- Ties together the feet of three motor mounts under a robot, and lies lowest apart from the wheels and mounts.
- Datum: robot axis, floor z 0.
- Mounts at 0°, 120° and 240°: feet at z 20, 70 mm wide, 15 mm thick, centred at radius 84.5. Each has two M4 threads, 21 mm either side of its middle.
- A round lug on each mount, 26 mm across, dips to z 17. Behind it a gearbox 37 mm across dips to z 18.5, from radius 77 in to 53, and then a motor with its encoder, 33 mm across, dips to z 20.5, in to radius 11.
- Wheels begin at radius 93.
- Keep 15 mm clear of the floor.
- A wheel pushes up with as much as 92 N, up to 28 mm outside the middle of its mount, whose head is held 43 mm above its foot.
- Dry indoor floors; 200 pieces a year.

The wheel's push tries to swing each mount's foot outward: 92 × 28 / 43 = 60 N of tension. Any sheet carries that, so screw heads and floor clearance set the thickness. An M4 countersink is 2.2 mm deep, so 3 mm of 6061-T6 takes it, and the underside stays flat at z 17.

The plate is a three-armed star, laser-cut, with its six holes drilled and countersunk in one jig so that the mounts line up. Each arm is 74 mm wide and ends at radius 91, 2 mm short of the rollers.

Mount lug and gearbox both dip below the feet, so each arm is forked by a slot 26 mm wide, open outward from radius 51. The sides curve in to radius 40 between the arms, where nothing needs support.

CAD program (FreeCAD, mm):

```python
"""Base plate. z = 0 is its underside, 17 mm above the floor; the robot's axis is x = y = 0, and 0° points to -y."""

import FreeCAD as App
import Part
from FreeCAD import Vector
from math import cos, hypot, radians, sin

CLEAR = {2.5: 2.7, 3: 3.4, 4: 4.5}  # clearance holes
SUNK_HEAD = {3: (6.72, 2), 4: (8.96, 2.5)}  # ISO 10642: across, key
WHEEL_AZ = (0, 120, 240)
MOTOR_FACE_R = 77
MOUNT_T = 15
MOUNT_TIE_X = 21
BASE_T = 3
BASE_END_R = 91
BASE_END_W = 74
BASE_SHOULDER_R = 72
BASE_WAIST_R = 40
BASE_ROUND = 6
BASE_NOTCH_W, BASE_NOTCH_R, BASE_NOTCH_ROUND = 26, 51, 3


def polar(azimuth, r):
    return Vector(r * sin(radians(azimuth)), -r * cos(radians(azimuth)), 0)


def radial(azimuth, r, x):
    """The point at that azimuth and radius, moved sideways by x."""
    return polar(azimuth, r) + polar(azimuth + 90, x)


def on_mounts(x):
    """Two points on each motor mount, x to either side of its shaft."""
    return [radial(a, MOTOR_FACE_R + MOUNT_T / 2, side * x) for a in WHEEL_AZ for side in (1, -1)]


def upright_edges(shape):
    return [e for e in shape.Edges if e.BoundBox.ZLength > BASE_T / 2]


def base_blank():
    """Three arms that tie the feet of the motor mounts together, each notched for its gearbox."""
    on_arm = lambda a, r, side: radial(a, r, side * BASE_END_W / 2)
    edges = []
    for a in WHEEL_AZ:
        edges += Part.makePolygon([
            on_arm(a, BASE_SHOULDER_R, -1),
            on_arm(a, BASE_END_R, -1),
            on_arm(a, BASE_END_R, 1),
            on_arm(a, BASE_SHOULDER_R, 1),
        ]).Edges
        edges.append(Part.Arc(
            on_arm(a, BASE_SHOULDER_R, 1),
            polar(a + 60, BASE_WAIST_R),
            on_arm(a + 120, BASE_SHOULDER_R, -1),
        ).toShape())
    blank = Part.Face(Part.Wire(edges)).extrude(Vector(0, 0, BASE_T))
    corners = [e for e in upright_edges(blank) if hypot(e.CenterOfMass.x, e.CenterOfMass.y) > BASE_END_R]
    blank = blank.makeFillet(BASE_ROUND, corners)

    notch = Part.makeBox(2 * BASE_END_W, BASE_NOTCH_W, BASE_T, Vector(BASE_NOTCH_R, -BASE_NOTCH_W / 2, 0))
    notch = notch.makeFillet(BASE_NOTCH_ROUND, upright_edges(notch))
    for a in WHEEL_AZ:
        blank = blank.cut(notch.rotated(Vector(0, 0, 0), Vector(0, 0, 1), a - 90))
    return blank


plate = base_blank()
sink_r = SUNK_HEAD[4][0] / 2
for p in on_mounts(MOUNT_TIE_X):
    plate = plate.cut(Part.makeCone(sink_r, 0, sink_r, p))  # 90° countersink
    plate = plate.cut(Part.makeCylinder(CLEAR[4] / 2, 3 * BASE_T, p - Vector(0, 0, BASE_T)))

result = plate
Part.show(result)
```
